- Fixed to a thumb-driven jaw, it turns the jaw's sensor and ends the jaw's travel at 50°.
- Datum: the jaw's axis, on the face of the metal tab that carries the wheel.
- Axle flange: 13.95 mm across, standing 4.85 mm out of the tab. The link's hub begins at 4.95 mm.
- Tab: M3 threads at 11.66 mm radius.
- Stop pin, fixed in the link: 4.04 mm across, at 13.6 mm radius, reaching to 0.1 mm from the tab.
- Hand frame: its face lies 3.5 mm from the tab, on the link's side, and the wheel swings past it when the thumb draws back.
- With the jaw at mid-travel, the threads lie 170° and 232° anticlockwise from the pin, seen from the link.
- Sensor pinion: 24 teeth, module 0.5, 20° pressure angle, 24 mm from the axis.
- Load: 50 N from the thumb at 65 mm, against the pin.
- Dry, by the hand. 12 a year.

A pinion of 24 teeth at 24 mm calls for 72 here. The wheel is black acetal, which runs dry and takes the pin's knock quietly.

It is 3 mm thick, so it passes the hand frame with 0.5 mm to spare and stays 1.95 mm clear of the link's hub. A 14 mm bore fits over the axle's flange and centres it. Two countersunk M3 screws hold it to the tab with their heads below the face.

The stop is an arc slot, 4.4 mm wide, cut so that the pin meets its ends after exactly 50°. The thumb's 3.25 N m gives 3.25 / 0.0136 = 239 N there. Over 4 x 2.9 mm that is 21 MPa, which acetal bears. The slot leaves 1.6 mm of rim under the tooth roots, and lies opposite the screws, so neither weakens the other.

The outline, slot and holes are milled from plate and the teeth hobbed.

The part in FreeCAD (millimetres):

```python
"""Jaw wheel."""

import math

import FreeCAD as App
import Part
from FreeCAD import Vector

JAW_RANGE = (0, 50)
LINK_LEAN = -3
JAW_LEAN = -7
CLEAR = {2.5: 2.9, 3: 3.4, 4: 4.5}
SINK_D = 6.8
BIG_PIN_D, PIN_SWELL, SLOT_ROOM = 4, 0.04, 0.4  # ISO 8750 coiled pins, which spring open in drilled holes; room in their arc slots
EDGE = 0.3  # lead-in chamfers
MODULE, BACKLASH, PRESSURE_ANGLE = 0.5, 0.06, 20
WHEEL_TEETH = 72
WHEEL_FACE = 3
STOP_R = 13.6


def polar(r, angle, about=Vector(0, 0, 0)):
    return about + Vector(r * math.cos(math.radians(angle)), r * math.sin(math.radians(angle)), 0)


def turned(point, angle):
    return polar(point[1], angle + 90, polar(point[0], angle))


JAW_STOP = 40
JAW_FLANGE_D = 14
JAW_WHEEL_SCREWS = [(-6, -10), (6, -10)]


def gear_outline(teeth, module=MODULE):
    """Involute teeth; the first points along +X."""
    pitch_r, angle = module * teeth / 2, math.radians(PRESSURE_ANGLE)
    base_r, root_r, tip_r = pitch_r * math.cos(angle), pitch_r - 1.25 * module, pitch_r + module

    def half(r):
        roll = math.acos(min(1, base_r / r))
        return math.degrees((math.pi * module / 2 - BACKLASH) / (2 * pitch_r) + math.tan(angle) - angle - math.tan(roll) + roll)

    radii, step, edges = (root_r, pitch_r + 0.1 * module, tip_r), 360 / teeth, []
    for k in range(teeth):
        up = [polar(r, k * step - half(r)) for r in radii]
        down = [polar(r, k * step + half(r)) for r in radii[::-1]]
        next_foot = polar(root_r, (k + 1) * step - half(root_r))
        edges += [
            Part.Arc(*up).toShape(),
            Part.LineSegment(up[2], down[0]).toShape(),
            Part.Arc(*down).toShape(),
            Part.LineSegment(down[2], next_foot).toShape(),
        ]
    return Part.Face(Part.Wire(edges))


def stop_slot(radius, travel, middle, pin_d):
    """The arc in which a stop pin runs: it meets the ends after that travel."""
    span = travel - math.degrees((SLOT_ROOM - PIN_SWELL) / radius)
    start, end = middle - span / 2, middle + span / 2
    half_width = (pin_d + SLOT_ROOM) / 2
    inner, outer = radius - half_width, radius + half_width
    arcs = [
        Part.Arc(polar(outer, start), polar(outer, middle), polar(outer, end)),
        Part.Arc(polar(outer, end), turned((radius, half_width), end), polar(inner, end)),
        Part.Arc(polar(inner, end), polar(inner, middle), polar(inner, start)),
        Part.Arc(polar(inner, start), turned((radius, -half_width), start), polar(outer, start)),
    ]
    return Part.Face(Part.Wire([arc.toShape() for arc in arcs]))


def sunk_hole(at, d, sink_d):
    """A through hole with a 90 degree countersink in the top face."""
    depth = (sink_d - d) / 2
    hole = Part.makeCylinder(d / 2, WHEEL_FACE, at)
    sink = Part.makeCone(d / 2, sink_d / 2, depth, at + Vector(0, 0, WHEEL_FACE - depth))
    return hole.fuse(sink)


def led_hole(d):
    """A hole with a lead-in chamfer."""
    return sunk_hole(Vector(0, 0, 0), d, d + 2 * EDGE)


def span_of(limits):
    return limits[1] - limits[0]


def middle_of(limits):
    return (limits[0] + limits[1]) / 2


JAW_WHEEL_TURN = JAW_STOP + LINK_LEAN - JAW_LEAN + middle_of(JAW_RANGE)
JAW_WHEEL_HOLES = [turned(at, -JAW_WHEEL_TURN) for at in JAW_WHEEL_SCREWS]
JAW_STOP_SLOT = (STOP_R, span_of(JAW_RANGE), 0, BIG_PIN_D)

body = gear_outline(WHEEL_TEETH).extrude(Vector(0, 0, WHEEL_FACE))
body = body.cut(led_hole(JAW_FLANGE_D))
for at in JAW_WHEEL_HOLES:
    body = body.cut(sunk_hole(at, CLEAR[3], SINK_D))
body = body.cut(stop_slot(*JAW_STOP_SLOT).extrude(Vector(0, 0, WHEEL_FACE)))

result = body
Part.show(result)
```
